This part holds the output bearing in a humanoid robot's shoulder drive, and the robot hangs from it on a hoist. The datum is the centre of the drive's output face, with the axis pointing out. The bearing's outer race, 49.7 to 56 mm in diameter, has its front 7.5 mm behind the datum, 0.1 mm proud of the drive's 66 mm rim. It must stay clamped under 60 N m of tilt. Eight M3 screws sit on a 61 mm circle: six evenly spaced, one of them in line with the eye, and two square to it. A bracket turns at the datum plane, and the 3 mm screw heads must stay behind it.

An M4 eye bolt with a 5.4 mm stem carries 145 N. It leans 15° outward from the ring's plane; its 8 mm shoulder is 43.1 mm from the axis and 6 mm behind the datum. A cover's M3 × 6 screw enters 12 mm to the rear of the eye, 40.1 mm from the axis and 6.8 mm behind the datum. We need 8,000 a year, for left and right shoulders.

The clamping is easy: 60 N m of tilt puts 2 × 60 / (6 × 0.0305) = 656 N on the worst screw, even when the two extra ones lie on the tilt's axis. The band is 4 mm thick, which leaves the screw heads 0.5 mm behind the turning bracket. Its 52 mm bore covers 2 mm of the outer race all round and stays off the part that turns.

The eye needs depth that a 4 mm band hasn't got. I add a lug 24 mm wide that also reaches 4 mm back beside the drive's rim, at least 0.15 mm clear of it, so the M4 thread sits in 8 mm of metal. Over 5.4 mm of thread, 145 N gives about 4 MPa of shear. The thread isn't in the middle of the lug: at its mouth only 0.6 mm of metal is left toward the bracket. Even with that whole half of the thread left out, the shear is under 9 MPa, and A380 stands about 190 MPa. The lug's top is cut square to the eye, so the bolt's shoulder seats flat, though it overhangs the lug's front face by 1.4 mm.

Die-cast A380 forms band and lug in one shot, and only the holes are drilled and tapped. I tap the cover's M3 hole on both sides of the lug; one is always to the rear, so the same ring fits either shoulder.

CAD program (CadQuery, mm):

```python
"""Shoulder ring."""

import math
import cadquery as cq

SHOULDER_AT, SHOULDER_TILT = (86, 254), 15  # output face of the shoulder pitch

D, BORE, BOLTS = 66, 56, 6
RETAINER_Z = 3.5
BEARING_Z = 7.5
BOLT_HOLE = 3.2
POST_D = 6.2
EYE_POSTS = (291, 69)
EYE_POST = 12


def tap_drill(d):
    return {2: 1.6, 3: 2.5, 4: 3.3, 5: 4.2, 6: 5}[d]


def tapped(d, depth):
    """A blind tapped hole down from Z = 0: the thread, and the drilled hole under it."""
    drill, under = tap_drill(d), depth + 2 * (d - tap_drill(d))
    return (
        cq.Workplane("XZ")
        .polyline([
            (0, 1), (d / 2, 1), (d / 2, -depth), (drill / 2, -depth),
            (drill / 2, -under), (0, -under - 0.3 * drill),
        ])
        .close()
        .revolve(360, (0, 0, 0), (0, 1, 0))
        .val()
    )


def make_shoulder_ring():
    """The shoulder pitch module's bearing retainer, with a lug for the lifting eye and for a screw of the back cover."""
    bore, foot = BORE - 4, -BEARING_Z - 4

    # the eye post and its seat, in the frame of the module
    sin, cos = math.sin(math.radians(SHOULDER_TILT)), math.cos(math.radians(SHOULDER_TILT))
    dy, dz = EYE_POSTS[1] - SHOULDER_AT[0], EYE_POSTS[0] - SHOULDER_AT[1]
    eye_x, eye_z = dy * sin - dz * cos, dy * cos + dz * sin
    seat = cq.Plane(
        origin=(eye_x - POST_D / 2 * cos, 0, eye_z + POST_D / 2 * sin),
        xDir=(0, 1, 0),
        normal=(-cos, 0, sin),
    )

    lug = (
        cq.Workplane("XY", origin=(-38.5, 0, foot))
        .rect(19, 2 * EYE_POST)
        .extrude(-RETAINER_Z - foot, taper=0.7)
        .cut(cq.Workplane(obj=cq.Solid.makeCone((D + 0.6) / 2, (D + 0.3) / 2, 4, cq.Vector(0, 0, foot))))
        .cut(cq.Workplane(seat).rect(100, 100).extrude(50))
    )
    band = (
        cq.Workplane("XZ")
        .polyline([
            ((bore + 0.4) / 2, -RETAINER_Z), ((D - 0.2) / 2, -RETAINER_Z),
            (D / 2, -BEARING_Z), (bore / 2, -BEARING_Z),
        ])
        .close()
        .revolve(360, (0, 0, 0), (0, 1, 0))
    )
    ring = band.union(lug)

    # bolts and keepers
    r = (D + BORE) / 4
    holes = (
        cq.Workplane("XY", origin=(0, 0, -RETAINER_Z + 1))
        .polarArray(r, 0, 360, BOLTS)
        .circle(BOLT_HOLE / 2)
        .extrude(-6)
    )
    keepers = (
        cq.Workplane("XY", origin=(0, 0, -RETAINER_Z + 1))
        .pushPoints([(0, r), (0, -r)])
        .circle(BOLT_HOLE / 2)
        .extrude(-6)
    )
    ring = ring.cut(holes).cut(keepers)

    # lifting eye, and a screw from each side
    ring = ring.cut(cq.Workplane(obj=tapped(4, 6.5).moved(seat.location)))
    for s in (1, -1):
        side = cq.Plane(origin=(eye_x, s * EYE_POST, eye_z), xDir=(1, 0, 0), normal=(0, s, 0))
        ring = ring.cut(cq.Workplane(obj=tapped(3, 6).moved(side.location)))
    return ring


result = make_shoulder_ring()
```
